- The bearing surface of a hinge on a drill-rod guide; four hinges a rig, 240 sleeves a year.
- An M16 bolt passes through two fixed straps whose inner faces are 21 mm apart. The bolt must clamp up solid, yet the swinging part must stay free.
- Swinging part: a steel plate 20 mm thick with a hole reamed to 20 mm.
- Motion: opened and shut by hand through about 90 degrees at each rod change.
- Load: an arm of some 5 kg, and knocks from the rods it steadies.
- It sits close to the ground, in rock dust and rain, and nobody greases it.

If the bolt squeezed the straps onto the plate, the hinge would lock. The sleeve takes the clamp force instead: at 21 mm long it fills the gap between the straps and leaves the 20 mm plate 1 mm of end play.

The outside is 19.93 mm, 0.07 mm under the reamed hole, which is free enough for a zinc coat and some dust. The bore is 16.5 mm, so the bolt drops through. It is turned from bar, drilled and parted off, because the outside needs a real tolerance and the ends must be square. Zinc stands in for grease against rust.

The wall is only 1.7 mm, an area of 98 mm². S235 yields there at about 23 kN, well below what an M16 bolt can pull, so the nut has to be tightened with restraint: to 50 N m and no more. With a friction factor of 0.2 that pulls 50 / (0.2 x 0.016) = 15,600 N, two thirds of yield. The usual 200 N m for an M16 bolt of class 8.8 would pull about 60 kN and crush the sleeve until the hinge locks. The nut is a lock nut, so it stays put at the lower pull. The 50 N m goes on the assembly drawing as a note to these four bolts, and the model below gives it beside the sleeve's size.

The model, in build123d:

```python
"""Pivot sleeve."""

from build123d import *

UP = (0, 0, 1)
GUIDE_T = 20
PIVOT_SLEEVE = (16.5, 19.93)  # bore and outside; the pivot bolts clamp it between the straps, at 50 N m and no more, since it yields at 23 kN
STRAP_PLAY = 1


def turned(outside, inside=0, x=0, mode=Mode.ADD):
    """Revolves an outline about z; inside is a bore's diameter or its outline."""
    if not isinstance(inside, list):
        inside = [(inside / 2, outside[0][1]), (inside / 2, outside[-1][1])]
    with BuildSketch(Plane.XZ, mode=Mode.PRIVATE) as half:
        Polygon(*[(x + r, z) for r, z in outside + inside[::-1]], align=None)
    revolve(half.sketch, Axis((x, 0, 0), UP), mode=mode)


def ring(inside, outside, length):
    with BuildPart() as part:
        turned([(outside / 2, 0), (outside / 2, length)], inside)
    return part.part


result = ring(*PIVOT_SLEEVE, GUIDE_T + STRAP_PLAY)
```
